A dishwasher's tub needs a seal round the sides and top of its door opening. Measure x from the machine's centre, z from the floor, depth from the front of the side flanges.
- Opening: x ±267, top z 782. The flanges are 0.5 mm sheet at the sides, 1 mm on top, with flush backs. They may be pierced, and are free for 14 mm outside the opening, but the side flanges are only 11 mm wide below z 245.
- The shut door's flat rim stands 8 mm in front.
- Each top corner has a notch to stop: x 261 to 269.5, z 776 to 785.5.
- Each bottom corner is open between the wall, the tub floor (z 140, with a front lip to z 160, 20 mm ahead of the flange) and the door's raised pan (20 mm deep, its side sloping from x 258 at the rim to x 253 at its face). Water caught there must run back inside.
- A separate seal on the door's bottom edge ends at x ±250.
- Detergent water at 70 °C; light closing; replaceable by hand.
- 200,000 a year.

Four leaky corners decide the form. An extruded strip would need four separate fillers, so the gasket is one EPDM moulding, with blocks for the bottom corners and plugs for the top notches.

The lip is 1.3 mm thick and stands 11 mm high when free, so the door bends it by 3 mm. It is thin and slanted, so it bends rather than being crushed, and the door shuts lightly. It leans toward the tub, so water pressure presses it on the door.

Twelve darts snap through 3.5 mm holes, eight at the sides and four on top. Their heads are 4.7 mm wide, and pull out by hand. Lip and darts are soft enough to strip from the mould.

On top the flange stands 0.5 mm further forward than at the sides. A foot with a level back would run 0.5 mm into it, and the darts' necks would be 0.5 mm long for 1 mm of sheet. So the foot's back is cut 0.5 mm deep wherever it lies on the top flange; this leaves the foot 1.5 mm thick there and makes the necks 1 mm long.

Each top plug is 0.2 mm oversize all round, and a tongue behind it covers the corner against spray. The bottom blocks fill the space beside the door's pan but for about 1 to 2 mm. Their faces stand upright and follow the pan's slanting side, so water drains down this gap and along the floor into the tub.

The part in CadQuery (millimetres):

```python
"""Door gasket. In x and height, z forward from the flange: a lip on a foot, with darts that snap through the flange. The lip is drawn free."""

import cadquery as cq

FRONT = -298
DOOR_D = 40
TUB_T = 0.5
TOP_FLANGE_T = 1
TUB_X = 267
TUB_FRONT = -250
FLOOR_Z = 140
LIP_Z = 160
ROOF_Z = 782
DART_X, DART_Z, DART_D = TUB_X + 6.5, ROOF_Z + 6.5, 3.5
DARTS = [(s * DART_X, z) for s in (-1, 1) for z in (180, 370, 560, 750)] + [(x, DART_Z) for x in (-200, -70, 70, 200)]
DOOR_SQUEEZE = 3
LINER_D = 20
LINER_X = 258


def gasket_corner():
    """Fills the corner between wall, floor, inner door and lower seal, and leads the water from behind the lip into the tub."""
    side, top, gap, pan = TUB_X + TUB_T, LIP_Z + 8, TUB_FRONT - FRONT - DOOR_D, TUB_FRONT - FRONT - DOOR_D - LINER_D
    plan = (
        cq.Workplane("XY", origin=(0, 0, -LINER_D))
        .polyline([(0, FLOOR_Z), (side, FLOOR_Z), (side, LIP_Z + 0.5), (TUB_X, LIP_Z + 0.5), (TUB_X, top), (0, top)])
        .close()
        .extrude(gap + LINER_D)
        .edges("|Z").edges(">X").edges("<Y")
        .fillet(9)
    )
    slab = (
        cq.Workplane("XY", origin=(side + 0.5, (top + LIP_Z + 2) / 2, 0))
        .rect(11, top - LIP_Z - 2)
        .extrude(gap + 0.3)
    )
    return (
        cq.Workplane("XZ", origin=(0, top, 0))
        .polyline([(side, 5), (LINER_X + 1.5, 5), (LINER_X - 3.5, pan + 1), (LINER_X - 4.5, pan - 1.4), (LINER_X - 7.9, pan - 1.4),
                   (LINER_X - 7.9, pan - 6), (side, pan - 6)])
        .close()
        .extrude(top - FLOOR_Z)
        .intersect(plan)
        .union(slab)
    )


def gasket_plug():
    """Stops the notch that wall, roof and header leave in a top corner; its tongue lies inside the corner, against the spray."""
    press, leg = 0.2, 10
    x, top = TUB_X + press, ROOF_Z + press
    slab = (
        cq.Workplane("XY", origin=(TUB_X - 1.75, ROOF_Z - 1.25, 1))
        .rect(8.5 + 2 * press, 9.5 + 2 * press)
        .extrude(-2.6 - press)
    )
    return (
        cq.Workplane("XY", origin=(0, 0, 1))
        .polyline([(x - leg, top - 2), (x - 2, top - leg), (x, top - leg), (x, top), (x - leg, top)])
        .close()
        .extrude(-6)
        .edges("|Z").edges(">X").edges(">Y")
        .fillet(5)
        .union(slab)
    )


tip = TUB_FRONT - FRONT - DOOR_D + DOOR_SQUEEZE
lip = [(0.5, 0), (11, 0), (11, 2), (6.5, 2), (-1.6, tip), (-2.5, tip - 0.9), (4.7, 2), (0.5, 2)]
r = 6
path = (
    cq.Workplane("XY")
    .moveTo(TUB_X, LIP_Z + 3)
    .lineTo(TUB_X, ROOF_Z - r)
    .tangentArcPoint((TUB_X - r, ROOF_Z), relative=False)
    .lineTo(-TUB_X + r, ROOF_Z)
    .tangentArcPoint((-TUB_X, ROOF_Z - r), relative=False)
    .lineTo(-TUB_X, LIP_Z + 3)
    .wire()
)
gasket = (
    cq.Workplane("XZ", origin=(TUB_X, LIP_Z + 3, 0))
    .polyline(lip)
    .close()
    .sweep(path, transition="transformed")
)
# The top flange stands ahead of the side flanges and is cut out of the foot; the plugs then fill the notches beside it.
x, top, notch = TUB_X + 14, ROOF_Z + 14, ROOF_Z + 3.5
top_flange = (
    cq.Workplane("XY", origin=(0, 0, -TUB_T))
    .polyline([(-TUB_X, ROOF_Z), (TUB_X, ROOF_Z), (TUB_X, notch), (x, notch), (x, top), (-x, top), (-x, notch), (-TUB_X, notch)])
    .close()
    .extrude(TOP_FLANGE_T)
)
gasket = gasket.cut(top_flange)
for part in (gasket_corner(), gasket_plug()):
    gasket = gasket.union(part).union(part.mirror("YZ"))

neck = DART_D / 2
dart = (
    cq.Workplane("XZ")
    .polyline([(0, 1), (neck, 1), (neck, -TUB_T), (neck + 0.6, -TUB_T), (1, -5), (0, -5)])
    .close()
    .revolve(360, (0, 0, 0), (0, 1, 0))
    .val()
)
darts = cq.Workplane("XY").pushPoints(DARTS).eachpoint(lambda loc: dart.moved(loc))

result = gasket.union(darts)
```
